A drone's motor sits in a thin metal cup, above its speed controller. We need the stand that carries the motor and leaves room for the controller. All heights are along the motor's axis, from where it crosses the arm's axis.

- The cup's inner floor is at -32.6, flat to radius 35.6, then rising with a 15.5 mm radius. It has a 54 mm hole in the middle.
- The controller, 44 x 22 x 12 mm, enters through that hole on a cover plate. The plate is held from below by three 2.9 mm tapping screws at radius 31.
- The motor stands on a 1 mm plate whose underside is at 5. Four M4 screws on a 36 mm circle hold it, through metal sleeves of 6 mm.
- A clip of 20 mm turns below the motor's centre.
- Leads rise from the controller and pass out through the stand's wall on two opposite sides, at about height 0.

Thrust is 53 N, torque 1.8 N·m. -10 to +40 °C plus the controller's heat. 1,200 a year.

Feet, walls, bosses and a top in one light piece, 1,200 times a year: that suits injection moulding, in PA6-GF30 for stiffness in the warmth of the controller.

The seat is a round stool with a 1.3 mm wall. Its bore is 55 mm at the foot, just wider than the cup's hole, so the controller, 49 mm across its corners, goes straight up. Walls taper by 2° to leave the mould. The foot spreads to 82 mm and is dished to follow the cup. That gives about 2,900 mm² of glue, so 53 N pulls with only 0.02 MPa.

The top is a 2 mm web with a 22 mm hole for the turning clip and four 6 mm holes for the sleeves. The sleeves take the screws' clamping, which plastic would slowly give way to.

Two openings for the leads run up through wall and web and widen upward, so the mould needs no slides. Three bosses, 8 mm high, take the cover's screws.

CAD program (build123d, mm):

```python
"""Motor seat."""

import math
from build123d import *

WALL = 0.5
BOND = 0.1  # glue line
CUP_D = 108
CUP_SIDE_R = 78
CUP_KNEE = 16
CUP_CORNER_R = 16
SEAT_TOP, SEAT_WEB, SEAT_WALL, SEAT_BORE, SEAT_D, SEAT_DRAFT, SEAT_HOLE = 5, 2, 1.3, 55, 82, 2, 22
SEAT_SET, SEAT_WINDOW, SEAT_WINDOW_R = WALL + BOND, 18, 24
LIMITER_D = 6
BOSS_R, BOSS_D, BOSS_H, BOSS_HOLE, BOSS_ANGLES = 31, 6, 8, 2.3, (90, 210, 330)
MOTOR_PCD = 36
MOTOR_SCREW_ANGLES = (45, 135, 225, 315)


def sin(angle):
    return math.sin(math.radians(angle))


def cos(angle):
    return math.cos(math.radians(angle))


def polar(radius, angle, centre=(0, 0)):
    return (centre[0] + radius * cos(angle), centre[1] + radius * sin(angle))


CUP_FLAT_R = CUP_D / 2 - CUP_SIDE_R + (CUP_SIDE_R - CUP_CORNER_R) * cos(CUP_KNEE)
CUP_CORNER_Z = (CUP_CORNER_R - CUP_SIDE_R) * sin(CUP_KNEE)
CUP_BOTTOM = CUP_CORNER_Z - CUP_CORNER_R
ON_BASE = (Align.CENTER, Align.CENTER, Align.MIN)


def seat_room():
    """What lies under the seat: the space for the speed controller."""
    with BuildPart() as room:
        with BuildSketch(Plane.XY.offset(CUP_BOTTOM + SEAT_SET)):
            Circle(SEAT_BORE / 2)
        extrude(amount=SEAT_TOP - SEAT_WEB - CUP_BOTTOM - SEAT_SET, taper=SEAT_DRAFT)
        fillet(room.edges().sort_by(Axis.Z)[-1], 1)
    return room.part


def seat_windows():
    """The two openings for the leads."""
    with BuildPart() as windows:
        with BuildSketch(Plane.XY.offset(CUP_BOTTOM + SEAT_SET + SEAT_WALL)):
            with PolarLocations(SEAT_WINDOW_R + 4, 2):
                Rectangle(8, SEAT_WINDOW)
        extrude(amount=SEAT_TOP - CUP_BOTTOM, taper=-3)
    return windows.part


floor, foot = CUP_BOTTOM + SEAT_SET, CUP_BOTTOM + SEAT_SET + SEAT_WALL
with BuildPart() as seat:
    with BuildSketch(Plane.XZ):
        with Locations((0, CUP_CORNER_Z)):
            SlotCenterToCenter(2 * CUP_FLAT_R, 2 * (CUP_CORNER_R - SEAT_SET))
            SlotCenterToCenter(2 * CUP_FLAT_R, 2 * (CUP_CORNER_R - SEAT_SET - SEAT_WALL), mode=Mode.SUBTRACT)
            Rectangle(SEAT_D / 2, CUP_CORNER_R, align=(Align.MIN, Align.MAX), mode=Mode.INTERSECT)
    revolve(axis=Axis.Z)
    with BuildSketch(Plane.XY.offset(floor)):
        Circle(SEAT_BORE / 2 + SEAT_WALL)
    extrude(amount=SEAT_TOP - floor, taper=SEAT_DRAFT)
    fillet(seat.edges().sort_by(Axis.Z)[-1], SEAT_WEB)
    fillet(seat.edges().filter_by(GeomType.CIRCLE).filter_by(lambda e: abs(e.arc_center.Z - foot) < 0.01 and abs(e.radius - SEAT_BORE / 2 - SEAT_WALL) < 0.2), 0.8)
    with BuildSketch(Plane.XY.offset(foot)):
        with Locations(*[polar(BOSS_R, a) for a in BOSS_ANGLES]):
            Circle(BOSS_D / 2)
    extrude(amount=BOSS_H, taper=1)
    add([seat_room(), seat_windows()], mode=Mode.SUBTRACT)
    with Locations((0, 0, floor)):
        with Locations(*[polar(BOSS_R, a) for a in BOSS_ANGLES]):
            Cylinder(BOSS_HOLE / 2, SEAT_WALL + BOSS_H, align=ON_BASE, mode=Mode.SUBTRACT)
    with Locations((0, 0, SEAT_TOP)):
        Hole(SEAT_HOLE / 2, SEAT_WEB)
        with Locations(*[polar(MOTOR_PCD / 2, a) for a in MOTOR_SCREW_ANGLES]):
            Hole(LIMITER_D / 2, SEAT_WEB)

result = seat.part
```
